The lowest of a serving robot's levels carries 10 kg on a 240 mm plate, and lifts off by hand so that staff can wipe the basin below. Take the floor as z 0 and the robot's centre as the origin, with y along the robot. Four towers, 17 mm across, rise from the basin at (±96, ±45) to z 561; on each sits a screw head 7.6 mm across and 2.2 high. The basin's floor is at z 537, and at y ±108 it has risen to 542. The end walls are 312 mm apart at z 570 and close in to 297 at z 562. The plate should stand near z 570, on a 2 mm soft mat. The tray must stay put while driving, and soup must not run through it. Yearly need: 2,000.

The deck is closed: no screws and no holes. It is a 3 mm ABS moulding, 284 × 292 mm, which leaves 2.6 mm lengthwise to the end walls at its lower edge, and 1.7 mm square to their slope. A raised rim surrounds a well 2.5 mm deep, with 274 mm across for mat and plate.

Four sockets underneath locate it. They slip over the towers with 0.4 mm of play all round, and a 14 mm recess in each clears the screw head, so the tray rests on the towers' caps. Ribs of 1.9 mm join the supports.

The towers stand only 45 mm from the middle lengthwise, and a dish near the end would tip the tray. Four hollow feet at (±35, ±108) reach down to 0.3 mm above the basin and catch it. Sideways there are none, so a small heavy item set wholly outside the towers can still tip it.

The part in FreeCAD (millimetres):

```python
"""Bottom tray. A closed dish that sits on the basin's towers, and lifts off by hand for cleaning. The top of its rim is at zero here, which is z 570 on the robot."""

import math
import FreeCAD as App
import Part
from FreeCAD import Vector

WALL = 3
FAR = 400  # reaches beyond the body
WINDOW_TOP = 1178
WINDOW = ((0, WINDOW_TOP), 0, ((800, 6), (115, 54), (190, 25), (1850, 11), (305, 20), (65, 34), (125, 30)))
TRAY_Z = 570
TRAY, TRAY_T = (142, 146, 90), 8
SHELF_RIM = 4.5
MAT_WELL = 2.5


def corners(x, y, about=(0, 0)):
    return [(about[0] + i * x, about[1] + j * y) for j in HANDS for i in HANDS]


def pair(x, y):
    return [(-x, y), (x, y)]


HANDS = (-1, 1)
DOWN = Vector(0, 0, -1)
PILLARS = corners(96, 45)
PILLAR_TOP = 558
TOWER_D, TOWER_TOP, TRAY_FEET = 17, PILLAR_TOP + WALL, corners(35, 108)


def rod(at, along, d, length, draft):
    """A round boss or hole that starts at a point, and grows by its draft."""
    return Part.makeCone(d / 2, d / 2 + length * math.tan(math.radians(draft)), length, Vector(*at), along)


def rib(x, y, length, width, top, depth, draft):
    """A straight rib that hangs from its top, and narrows by its draft."""
    rows = []
    for drop in (0, depth):
        inset = drop * math.tan(math.radians(draft))
        i, j, z = length / 2 - inset, width / 2 - inset, top - drop
        points = [Vector(x - i, y - j, z), Vector(x + i, y - j, z), Vector(x + i, y + j, z), Vector(x - i, y + j, z)]
        rows.append(Part.makePolygon(points + points[:1]))
    return Part.makeLoft(rows, True, True)


def turned(v, angle):
    return App.Rotation(Vector(0, 0, 1), angle).multVec(v)


def profile(chain, inset=0):
    """The edges of a chain of tangent arcs, moved to its right."""
    start, heading, bends = chain
    way = turned(Vector(1, 0, 0), heading)
    at, edges = Vector(*start, 0) + turned(way, -90) * inset, []
    for size, turn in bends:
        centre = at + turned(way, -90) * (size - inset)
        middle, end = [centre + turned(at - centre, -turn * part) for part in (0.5, 1)]
        edges.append(Part.Arc(at, middle, end).toShape())
        at, way = end, turned(way, -turn)
    return edges


def oval_edges(a, b, corner, inset=0):
    """Ten arcs, clockwise from -x round the rear: a flat one on each side, halved at -x and +x, and a tight one at each corner."""
    sin, cos = math.sin(math.pi / 8), math.cos(math.pi / 8)
    mean, spread = (a + b - 2 * corner * (cos - sin)) / (1 - cos + sin) / 2, (b - a) / (sin + cos - 1) / 2
    half = ((mean + spread, 22.5), (corner, 45), (mean - spread, 45), (corner, 45), (mean + spread, 22.5))
    return profile(((-a, 0), 90, half * 2), inset)


def oval(size, z=0, inset=0):
    return Part.Wire(oval_edges(*size, inset)).translated(Vector(0, 0, z))


def window(grow=0):
    edges = profile(WINDOW, -grow)
    end = edges[-1].Vertexes[-1].Point
    mirrored = [e.mirror(Vector(0, 0, 0), Vector(1, 0, 0)) for e in reversed(edges)]
    bottom = Part.LineSegment(end, Vector(-end.x, end.y, 0)).toShape()
    body = Part.Face(Part.Wire(edges + [bottom] + mirrored)).extrude(Vector(0, 0, 2 * FAR))
    body.Placement = App.Placement(Vector(-FAR, 0, 0), App.Rotation(Vector(1, 1, 1), 120))
    return body


def oval_body(size, *rows):
    """A loft through ovals: each row is (z, inset)."""
    return Part.makeLoft([oval(size, z, inset) for z, inset in rows], True, True)


def dish(size, depth):
    """A rimmed oval deck with a skirt; its top is at zero."""
    deck = oval_body(size, (-depth, 0), (0, 0.4))
    deck = deck.makeFillet(2.5, [e for e in deck.Edges if e.CenterOfMass.z > -0.01])
    deck = deck.cut(oval_body(size, (-MAT_WELL, SHELF_RIM + 0.3), (1, SHELF_RIM)))
    return deck.cut(oval_body(size, (-depth - 1, 2.5), (-MAT_WELL - WALL, 2.8)))


under = -MAT_WELL - WALL
tray = dish(TRAY, TRAY_T)

# ribs, and sockets for the towers
ribs = [rib(0, y, 2 * PILLARS[1][0], 1.9, under, 8, 1) for _, y in PILLARS[::2]]
ribs += [rib(x, y, 1.9, 2 * TRAY_FEET[3][1], under, 8, 1) for x, y in pair(TRAY_FEET[1][0], 0)]
sockets = [rod((x, y, under), DOWN, TOWER_D + 4.4, 9, -1) for x, y in PILLARS]
tray = tray.fuse(ribs + sockets).removeSplitter()
for x, y in PILLARS:
    tray = tray.cut(rod((x, y, under), DOWN, TOWER_D - 3, 9, 1))
    tray = tray.cut(rod((x, y, TOWER_TOP - TRAY_Z), DOWN, TOWER_D + 0.8, 9, 1))

# feet that keep a dish at its end from tipping it
room = window(-0.3).translated(Vector(0, 0, -TRAY_Z))
tray = tray.fuse([rod((x, y, under), DOWN, 10, 30, -0.6).common(room) for x, y in TRAY_FEET]).removeSplitter()
tray = tray.cut([rod((x, y, under), DOWN, 6, 30, 0.6) for x, y in TRAY_FEET])

result = tray.removeSplitter()
Part.show(result)
```
